Users lift this cover by hand to plug in the leads of a small servo, so it has to snap on and pull off again; 100,000 are needed a year, for indoor use. With the origin in the middle of the case's back face and z into the case, it lies flush in a notch from y −7.45 to 3.75 on ledges at z 1.2, between a round wall of 9.9 mm radius about (0, −13) and a 21.3 mm recess about (0, 12) where a disc turns. Two catches, 4.5 mm wide, have their outer faces at x ±6.5 and their inner edges at z 7.3; plugs at x ±10.5 have their backs at z 5.7, and leads of three 1.6 mm wires leave past them to either side, or toward the disc's middle.

Repeated snapping decides the material. Each hook bends 0.5 mm over 6.7 mm: 1.5 × 1.2 × 0.5 / 6.7² = 2.0% strain. Plain PA6 takes that again and again; a glass-filled grade, good for only about 1% in repeated use, would not.

The plate is 1.2 mm thick, to lie flush. The hooks are 3.5 mm wide, and their barbs slope on both sides, so that a pull on the cover frees them without a tool. Their backs rise 0.6 mm over 0.6 mm, 45° from the pull, which would lock only at a friction of 1. A rise of 0.25 mm would put them at 67°, and nylon on nylon, with a friction of 0.45 or more, locks from about 66°. The barbs are undercuts. Two windows in the plate let blades of the mould reach them, which saves slides.

At each end a frame has an opening 8.2 mm wide for the lead. Its posts reach z 5.7 and keep the plug from backing out. A low curved rib beside the recess holds a lead down, clear of the turning disc. The cover is 23.6 mm long and stops short of the case's sides.

The model, in FreeCAD:

```python
"""Cable cover."""

import math

import FreeCAD as App
import Part
from FreeCAD import Vector

WIDTH = 28.5
DRAFT = 1
THIN_WALL = 1.2
OUTPUT_AT = (0, 12)
RECESS_D = 21.3
CAP_END = 2.6
MOTOR_AT = (0, -13)
MOTOR_D = 17
PLUG_TOP = 5.7
NOTCH_Y, NOTCH_WIDTH = -1.85, 11.2
WINDOW_WIDTH, WINDOW_TOP = 8.2, 2.2
COVER_WIDTH, COVER_PLAY = 23.6, 0.1  # short of the side faces, where the notch stays open
WELL_X = 6.5
CATCH_Z = 7.3
LEDGE = 0.6
TONGUE_R = MOTOR_D / 2 + 0.2 + THIN_WALL
HOOK_WIDTH, HOOK_T, HOOK_BARB, HOOK_RAMP, HOOK_NOSE = 3.5, 1.2, 0.6, 0.6, 1.7  # the barb's back at 45 degrees, so that it can't lock
HOOK_CATCH = CATCH_Z + HOOK_RAMP


def block(x, y, z, length, width, height):
    """A box centred on x and y that stands on z."""
    return Part.makeBox(length, width, height, Vector(x - length / 2, y - width / 2, z))


def disc(at, z, radius, height):
    return Part.makeCylinder(radius, height, Vector(at[0], at[1], z))


def drafted(x, y, z, length, width, height, angle=DRAFT):
    """A block with walls that lean in by this angle."""
    inset = height * math.tan(math.radians(angle))
    wires = []
    for level, d in ((z, 0), (z + height, inset)):
        dx, dy = length / 2 - d, width / 2 - d
        wires.append(Part.makePolygon([
            Vector(x - dx, y - dy, level),
            Vector(x + dx, y - dy, level),
            Vector(x + dx, y + dy, level),
            Vector(x - dx, y + dy, level),
            Vector(x - dx, y - dy, level),
        ]))
    return Part.makeLoft(wires, True, True)


def notch_outline(z, height, grow, width):
    """The cable notch across the back, less the round wall that reaches into it."""
    notch = block(0, NOTCH_Y, z, width, NOTCH_WIDTH + 2 * grow, height)
    return notch.cut(disc(MOTOR_AT, z, TONGUE_R - grow, height))


def hook_windows(z, height):
    """Openings through which the mould forms the barbs."""
    return [block(side * (WELL_X + COVER_PLAY - THIN_WALL / 2), NOTCH_Y, z, THIN_WALL, HOOK_WIDTH, height)
            for side in (1, -1)]


inner, catch = WELL_X + COVER_PLAY, HOOK_CATCH
cover = notch_outline(0, THIN_WALL, -COVER_PLAY, COVER_WIDTH)
cover = cover.cut(disc(OUTPUT_AT, 0, RECESS_D / 2 + COVER_PLAY, THIN_WALL))

# End frames: the lead leaves through the window, and the posts keep the plug seated
frames = [drafted(side * (COVER_WIDTH - THIN_WALL) / 2, NOTCH_Y, THIN_WALL,
                  THIN_WALL, NOTCH_WIDTH - 2 * COVER_PLAY, PLUG_TOP - THIN_WALL)
          for side in (1, -1)]
cover = cover.multiFuse(frames).removeSplitter()
window = block(0, NOTCH_Y, WINDOW_TOP, 2 * WIDTH, WINDOW_WIDTH, 2 * PLUG_TOP)
window = window.makeFillet(0.8, [e for e in window.Edges if e.BoundBox.XLength > WIDTH])
cover = cover.cut(window)

# A rib that holds a lead down, clear of the turning disc
rib_height = CAP_END - THIN_WALL
rib = disc(OUTPUT_AT, THIN_WALL, RECESS_D / 2 + COVER_PLAY + THIN_WALL, rib_height)
rib = rib.cut(disc(OUTPUT_AT, THIN_WALL, RECESS_D / 2 + COVER_PLAY, rib_height))
rib = rib.common(notch_outline(THIN_WALL, rib_height, -LEDGE - 2 * COVER_PLAY, 2 * (WELL_X - THIN_WALL)))

# Snap hooks, ramped both ways so that the cover pulls off by its end frames; the lead-in runs across the tip
profile = [(inner, THIN_WALL), (inner + HOOK_T, THIN_WALL), (inner + HOOK_T - 0.35, catch + HOOK_NOSE), (inner + 0.4, catch + HOOK_NOSE),
           (inner - HOOK_BARB, catch + 0.2), (inner - HOOK_BARB, catch), (inner, catch - HOOK_RAMP)]
points = [Vector(x, NOTCH_Y - HOOK_WIDTH / 2, z) for x, z in profile]
hook = Part.Face(Part.makePolygon(points + points[:1])).extrude(Vector(0, HOOK_WIDTH, 0))
cover = cover.multiFuse([rib, hook, hook.mirror(Vector(0, 0, 0), Vector(1, 0, 0))])
for opening in hook_windows(0, THIN_WALL):
    cover = cover.cut(opening)

result = cover.removeSplitter()
Part.show(result)
```
